- Anchors one end of an open toothed belt to a carriage and tightens it, moving 3 mm inward.
- Datum: the carriage's end face (x = 0, inward negative), middle plane, rail underside.
- Belt: HTD 5M, 25 mm wide, 5 mm pitch, 3.8 mm thick, teeth down, tooth land at height 55.3. Pull up to 330 N. It must come out with the block in place.
- Below is a rail with its top at 57.5 and in it a channel 32 mm wide with its floor at 46.2.
- Carriage pocket: 49.4 mm wide up to height 65, 27.4 mm wide up to 70.7, 40.5 mm deep, inner corners 3 mm radius. M5 threads in its end wall at ±9 mm, height 65.2. M4 screws come from above at ±20 mm, 9.5 to 12.5 mm in.
- A separate 2.3 mm tongue covers the belt's back. Its tab, 9 x 2.5 mm, takes an M5 screw at height 65.8.
- Nothing may stand out past the end face. 600 a year.

The belt's teeth should carry the pull, so the block has matching grooves: six at 5 mm pitch, 55 N each at 330 N. They lie in the floor of a window 25.6 mm wide and 4.14 mm high. With the tongue out, the 3.8 mm belt passes over the grooves and can be changed with the block in place.

The grooves' mouths are rounded 0.4 mm, because an HTD 5M tooth is rounded about as much at its root: sharp edges, 3.2 mm apart, would bite in there and hold the belt off the land.

The block is milled from 6061-T6, but its window is wire-cut lengthwise and the grooves are wire-cut from the side, through the sleeve's walls. A 3 mm cutter would leave 1.5 mm radii in the window's corners, and the belt has only 0.3 mm to spare at each edge. The grooves are 4 mm wide at the mouth and leave seven webs in each wall, 1 mm wide and 1.9 mm thick. At 330 N the 14 webs bear about 12 MPa in shear, which is little for 6061-T6.

The block has three levels. A 29.4 mm sleeve hangs in the rail's channel. Wings 49 mm wide take the M4 lock screws, and a 27 mm hump takes two M5 draw screws in 5.5 mm holes.

It is 36.5 mm long, which leaves 4 mm in the pocket for 3 mm of travel. Its inner corners are rounded 2 mm so that they pass into those of the pocket. Between the wings the end stands back 5.5 mm, so the screw heads stay inside the end face. A slot 9.4 mm wide seats the tongue's tab, with an M5 thread behind it.

The model, in build123d:

```python
"""Lower tension block. Module and Lower hold the sizes of the whole belt-driven axis; most of them belong to its other parts."""

from math import cos, pi, radians, sin, tan
from build123d import *

PITCH = {3: 0.5, 4: 0.7, 5: 0.8, 6: 1.0, 8: 1.25}
TAP_DRILL = {3: 2.5, 4: 3.3, 5: 4.2, 6: 5.0, 8: 6.8}
CLEARANCE = {3: 3.4, 4: 4.5, 5: 5.5, 6: 6.6}
HEAD = {3: 5.5, 4: 7.0, 5: 8.5, 6: 10.0}
DRILL_POINT = 140
EDGE = 0.3  # broken edges and the mouths of tapped holes
BELT_PITCH, BELT_BACK, BELT_LAND = 5.0, 1.17, 0.57  # back and land lie so far from the cords
TOOTH_DROP = 0.57
GROOVE_R, GROOVE_TIP_R = 1.6, 0.4
WIRE_ROOM = 0.4  # for the cutting wire, over the grooves' mouths in the sleeve's walls
NEMA_HOLES = 47.14
MOTOR_SHAFT_L = 30.0
COVER_SCREW = 4
HEAD_RELIEF = 0.2  # the covers' screw heads lie so far under the face, and so far clear of the housing
SPACER_T = 1.5
AXLE_SHORT = 0.3
WIPER_W = 8.0
WIPER_PRESS = 0.8
BLOCK_PLAY = 0.2
BLOCK_R = 2.0
SLEEVE_L, SLEEVE_FLOOR, CLAMP_TEETH, FIRST_GROOVE, WINDOW_PLAY, CLAMP_PLAY = 31.0, 6.0, 6, 3.0, 0.6, 0.1
CLAMP_T = 2.3
TAB_T = 2.5
TAB_RIM = 0.25
THREAD_SPARE = 1.5
COUPLING_L = 34.0
DISC_GAP = 4.0
COUPLING_HUB_L = (COUPLING_L - DISC_GAP) / 2


class Module:
    """What follows from a module's sizes."""

    def __init__(self):
        self.pitch_r = self.teeth * BELT_PITCH / (2 * pi)
        self.belt_top = self.axis_z + self.pitch_r + BELT_BACK
        self.land_z = self.axis_z + self.pitch_r - BELT_LAND
        self.block_l = self.setback + SLEEVE_L
        self.tab_w = HEAD[self.draw_screw] + 2 * TAB_RIM
        self.centres = self.rail_l + 2 * self.axis_x
        self.stroke = self.rail_l - self.carriage_l - 2 * self.bumper_h
        self.roller_y = self.rod_y + self.rod_d / 2 + self.roller_d / 2 - self.roller_groove
        self.roller_z = self.rod_z - self.roller_w / 2
        self.roller_roof = self.roller_z + self.roller_w + SPACER_T
        self.axle_l = self.carriage_top - AXLE_SHORT - self.roller_z
        self.wiper_y = self.rod_y + self.rod_d / 2 - WIPER_PRESS + WIPER_W / 2
        self.cover_screws = [(self.cover_d / 2 * cos(radians(a)), self.cover_d / 2 * sin(radians(a))) for a in self.cover_angles]
        self.seat_y = self.width / 2 - self.bearing_depth  # a bearing's outer face
        # A coupling is set along its shaft so that the motor's shaft fills the outer hub and stops at the discs
        self.coupling_at = self.bracket_l - MOTOR_SHAFT_L - DISC_GAP - COUPLING_HUB_L


class Lower(Module):
    name, width, at = "Lower", 60.0, -10.0  # at: the carriage's place from the rail's middle

    # Rail; half of its outline, below the lips and between them, and of its hollow as (y, z, corner radius)
    rail_l, rail_h = 340.0, 57.5
    rod_d, rod_y, rod_z = 10.0, 22.5, 49.5
    lip_y, lip_r, lip_groove_z = 24.7, 2.5, 43.4
    shoulder = [(width / 2, 0, 0.5), (width / 2, 39.3, 0.5), (27.8, 39.8, 0.5), (27.3, 41.2, 0.5), (lip_y, 41.5, 0.5)]
    channel = [(16, rail_h, 4), (16, 46.2, 1.5)]
    hollow = [(4.2, 13.4, 3.5), (4.2, 2.4, 1), (8.6, 2.4, 1), (8.6, 9.6, 1.5), (22.3, 9.6, 1), (22.3, 12.3, 1), (26.8, 12.3, 1), (26.8, 30.4, 1), (23.8, 30.4, 1),
              (23.8, 39, 1), (21.2, 42.2, 2), (17, 44.2, 2), (13.3, 44.2, 1), (13.3, 37.3, 3.8), (4.7, 37.3, 3.8), (4.7, 44.2, 1)]
    side_slots = [(35.6, 3.2, 1.4, 5.7, 4.0), (5.8, 5.3, 1.6, 8.3, 5.5)]  # z, mouth, lip, chamber height, depth: for DIN 562 nuts M3 and M5
    flank_z, flank_flutes = 18.5, 10
    slot_y, ports, port_screw, port_screw_l = 15.0, [(-9, 41.5), (9, 41.5), (0, 9.4)], 5, 20.0

    # Housing
    housing_l, housing_h, housing_r, axis_x, axis_z = 69.0, 67.0, 2.0, 37.0, 36.0
    wall, cavity_w, cavity_z, cavity_r = 9.0, 30.0, (5.0, 62.0), 6.5
    grooves, groove_pitch, groove_w, groove_depth, rib_h = 8, 4.3, 2.5, 1.2, 0.0
    notches = [(7.0, 32.6, 38.6, 4.0), (9.0, -2.0, 10.5, 5.5)]  # length, from z, to z, depth: the ways in for slot nuts
    side_holes, side_screw, side_thread, side_lead = NEMA_HOLES, 5, 19.5, EDGE  # a key reaches the bracket's screws through the motor's holes
    end_screws = [(23.0, 6.0), (23.0, 54.0)]
    bumper_y, bumper_z, bumper_l, bumper_w, bumper_h, bumper_r, stem_d = 22.0, 62.5, 13.0, 9.0, 5.0, 3.0, 5.0

    # Bearing cover
    cover_d, cover_gap, cover_depth, cover_angles, cover_hole = 54.0, 0.2, 7.0, (-90, -18, 54, 126, 198), 21.0
    dish_d, dish_depth, spoke_w = (24.0, 38.0), COVER_SCREW + HEAD_RELIEF, 9.5
    bore_d, bearing, bearing_depth = 42.0, (20.0, 37.0, 9.0), 6.5  # 6904

    # End cover
    end_t, end_face, end_face_r = 6.0, (56.0, 1.5, 63.0), 3.0  # face: width, from z, to z
    rim, boss_r, panel_depth = 2.5, 6.0, 2.5
    diamond_z, diamond, diamond_depth, bar_w, bar_depth = 33.0, 29.0, 0.8, 3.0, 1.5

    # Pulley, stub and belt
    teeth, belt_w, pulley_w, hub_l = 25, 25.0, 26.0, 52.0
    flange_d, flange_hub_d = 41.4, 24.0
    key, key_seat, keyway_to, lock_screw = (5.0, 3.0, 20.0), 1.9, 8.3, (4, 8.0)  # DIN 6885-3 key: width, height, length

    # Carriage
    carriage_l, carriage_w, carriage_r, carriage_z, carriage_top = 130.0, 115.0, 9.0, 40.5, 73.5
    tunnel_w, tunnel_z, tunnel_r, recess_w, top_flutes = 58.0, 58.4, 4.0, 58.0, (16.0, 19.0, 22.0, 25.0)
    load_holes, load_screw, load_thread = [(57.0, 47.0), (16.0, 41.0), (0.0, 47.0)], 6, 13.0
    roller_type, roller_d, roller_w, roller_groove, roller_ring_d = "SG25", 30.0, 14.0, 1.5, 13.0
    roller_x, dowels = 38.0, [(25.0, -50.0), (-25.0, 50.0)]  # the plate swings about the first dowel
    axle_d, axle_head_d, axle_socket, stud, nut_well = 8, 12.0, 4.0, 6, (16.0, 8.5)

    # Tension block
    block_w, block_top, hump_w, hump_top, sleeve_w = 49.0, 65.0, 27.0, 70.5, 29.4
    setback, setback_w, mouth_angle = 5.5, 31.0, 30.0  # between its wings the block stands back for the screws' heads
    draw_screw, draw_y, draw_z, middle_z, middle_seat = 5, 9.0, 65.2, 65.8, setback
    draw_screw_l, draw_thread, middle_screw_l = 45.0, 15.0, 12.0
    lock_x, lock_y, lock_seat, lock, lock_l = 9.5, 20.0, 69.0, 4, 10.0

    # Motor bracket and coupling, measured out from the housing's side
    bracket_l, base, base_r, base_t, base_hole, motor_t, bracket_screw_l = 58.0, (58.0, 58.0), 5.0, 8.0, 24.0, 6.5, 20.0
    pilot_h = 1.5
    coupling_turn = 90.0


LOWER = Lower()
DOWN = (Align.CENTER, Align.CENTER, Align.MAX)
CUT = Mode.SUBTRACT


def outline(corners):
    """A face through corners (a, b) or (a, b, radius)."""
    points, edges, turns = [Vector(*c[:2]) for c in corners], [], []
    for k, (here, corner) in enumerate(zip(points, corners)):
        back, ahead = (points[k - 1] - here).normalized(), (points[(k + 1) % len(points)] - here).normalized()
        radius, half = sum(corner[2:]), radians(back.get_angle(ahead)) / 2
        turns.append((here + back * radius / tan(half), here + ahead * radius / tan(half)))
        if radius:
            edges.append(Edge.make_three_point_arc(turns[k][0], here + (back + ahead).normalized() * (radius / sin(half) - radius), turns[k][1]))
    edges += [Edge.make_line(turns[k - 1][1], turns[k][0]) for k in range(len(turns)) if (turns[k - 1][1] - turns[k][0]).length > 1e-6]
    face = Face(Wire(edges))
    return Sketch([face if face.normal_at().Z > 0 else -face])


def span(a0, a1, b0, b1, radius=None):
    """A rectangle between its limits."""
    return outline([(a, b, radius) if radius else (a, b) for a, b in ((a0, b0), (a1, b0), (a1, b1), (a0, b1))])


def both_halves(half):
    return half + [(-a, *rest) for a, *rest in reversed(half)]


def pairs(points):
    return [(side * a, b) for a, b in points for side in (-1, 1)]


def top(z):
    return Plane.XY.offset(z)


def end(x, way):
    """The end at x that looks along way: across and up."""
    return Plane((x, 0, 0), x_dir=(0, way, 0), z_dir=(way, 0, 0))


def bore(d, depth, lead=0.0):
    Cylinder(d / 2, depth, align=DOWN, mode=CUT)
    if lead:
        Cone(d / 2, d / 2 + lead, lead, align=DOWN, mode=CUT)


def drilled_depth(size, thread):
    return thread + 3 * PITCH[size]


def drilled(d, depth):
    bore(d, depth)
    with Locations((0, 0, -depth)):
        Cone(0, d / 2, d / 2 / tan(radians(DRILL_POINT / 2)), align=DOWN, mode=CUT)


def tapped(size, thread, lead=EDGE):
    """A blind tapped hole, with the drill's run-on and point."""
    bore(size, thread, lead)
    drilled(TAP_DRILL[size], drilled_depth(size, thread))


def draw_places(m):
    return pairs([(m.draw_y, m.draw_z)])


def block_plan(m, width):
    """Its inner corners are rounded to pass into those of the pocket."""
    return outline([(0, -width / 2), (0, width / 2), (-m.block_l, width / 2, BLOCK_R), (-m.block_l, -width / 2, BLOCK_R)])


def block_window(m):
    """Width, height and the height of its middle. Without the tongue, the belt passes over the grooves."""
    roof = m.belt_top + CLAMP_T + CLAMP_PLAY
    return m.belt_w + WINDOW_PLAY, roof - m.land_z, (roof + m.land_z) / 2


def clamp_grooves(m):
    return [-m.setback - FIRST_GROOVE - k * BELT_PITCH for k in range(CLAMP_TEETH)]


def groove_section():
    """A groove with a rounded mouth; the land lies at height 0."""
    mouth = GROOVE_R + GROOVE_TIP_R
    return outline(both_halves([(mouth, WIRE_ROOM), (mouth, 0), (GROOVE_R, 0, GROOVE_TIP_R), (GROOVE_R, -TOOTH_DROP - GROOVE_R, GROOVE_R)]))


def middle_thread(m):
    return m.middle_screw_l - TAB_T + THREAD_SPARE


m = LOWER

(width, height, z), floor = block_window(m), m.land_z - SLEEVE_FLOOR
with BuildPart() as part:
    extrude(top(m.tunnel_z) * block_plan(m, m.block_w), amount=m.block_top - m.tunnel_z)
    extrude(top(m.block_top) * block_plan(m, m.hump_w), amount=m.hump_top - m.block_top)
    extrude(top(floor) * span(-m.block_l, 0, -m.sleeve_w / 2, m.sleeve_w / 2), amount=m.tunnel_z - floor)
    extrude(span(-m.setback, 0, -m.setback_w / 2, m.setback_w / 2), amount=m.hump_top, mode=CUT)

    # The window and its toothed floor
    with BuildSketch(Plane.XZ):
        with Locations([(x, m.land_z) for x in clamp_grooves(m)]):
            add(groove_section())
    extrude(amount=m.sleeve_w / 2, both=True, mode=CUT)
    with Locations((-m.block_l / 2, 0, z)):
        Box(m.block_l, width, height, mode=CUT)

    # The seat for the tongue's tab, and the screws' holes
    tab = m.tab_w / 2 + BLOCK_PLAY
    extrude(top(z) * span(-m.middle_seat - TAB_T, 0, -tab, tab), amount=m.hump_top - z, mode=CUT)
    with Locations(end(-m.middle_seat - TAB_T, 1)), Locations((0, m.middle_z)):
        tapped(m.draw_screw, middle_thread(m))
    with Locations(end(-m.setback, 1)), Locations(draw_places(m)):
        bore(CLEARANCE[m.draw_screw], SLEEVE_L)
    with Locations([(-m.lock_x, way * m.lock_y, m.block_top) for way in (-1, 1)]):
        bore(m.lock, m.block_top - m.tunnel_z)

result = part.part
```
